- A cover for one side of a drone's battery station. It closes the gap between an upper and a lower battery, so that straps and twigs don't catch on the brackets there.
- Seen from the arm's axis, the batteries are 100 mm tubes with their axes 98 mm above and below.
- Two bracket lugs carry the cover, level with the arm. They are 459 mm apart, and their faces stand 52 mm out from the axis. Each face is 12 mm high and 8 mm wide, with an M4 thread in its middle.
- Power leads hang 63 mm out from the axis and must not be touched. Their plug sits straight in front of one lug's screw, with its inner face 60 mm out.
- Load: only rotor wash and handling. The rotors turn at 35 Hz and more.
- Yearly need: 160. Every gram flies.

Nothing but wash loads this cover, so it is a flat blank of 0.8 mm 5052 sheet, cut by laser and anodised. It weighs about 97 g.

It is 472 mm long and runs 6.5 mm past each screw, just enough to cover the lugs. Its height of 96 mm reaches to where the batteries begin above and below the arm. The corners are rounded to 4 mm so that they don't cut hands. Two 4.5 mm holes leave the M4 screws some play for the brackets' spacing. With the screw heads it stands about 55 mm from the axis, clear of the leads and 5 mm short of their plug. The plug must be pulled before a key can reach the screw behind it.

Its weak spot is stiffness. Held at two points 459 mm apart, so thin a sheet first bends at about 9 Hz. That is well below the rotors' 35 Hz, but its second bend comes at four times 9 Hz, right on the rotors' speed. So it may shake in step with them, and it may flutter in the wash. A flight test must show whether it needs a fold along its edges.

CAD program (CadQuery, mm):

```python
"""Side panel, drawn flat with its length along x. The origin is in the middle of its back face, which lies on the lugs, 52 mm out from the arm's axis."""

import cadquery as cq

CLEAR = {3: 3.4, 4: 4.5, 5: 5.5, 6: 6.6, 8: 9}  # clearance holes
TUBE_L = 455
TUBE_FRONT = -85
LINER_WALL = 2
EAR_LIP = 1
DOWEL_COLLAR = (8, 1.5)
JAW_T = 8
JAW_PLAY = 0.5
JAWS_X = (TUBE_FRONT + LINER_WALL + EAR_LIP + JAW_PLAY + DOWEL_COLLAR[1] + JAW_T / 2, TUBE_FRONT - TUBE_L + EAR_LIP + JAW_T / 2)
PANEL, PANEL_T, PANEL_CORNER = (472, 96), 0.8, 4  # length and height, thickness, corner radius

panel = (
    cq.Workplane("XY")
    .box(*PANEL, PANEL_T, centered=(True, True, False))
    .edges("|Z")
    .fillet(PANEL_CORNER)
    .faces(">Z")
    .workplane(origin=(0, 0, 0))
    .rarray(JAWS_X[0] - JAWS_X[1], 1, 2, 1)
    .hole(CLEAR[4])
)

result = panel
```
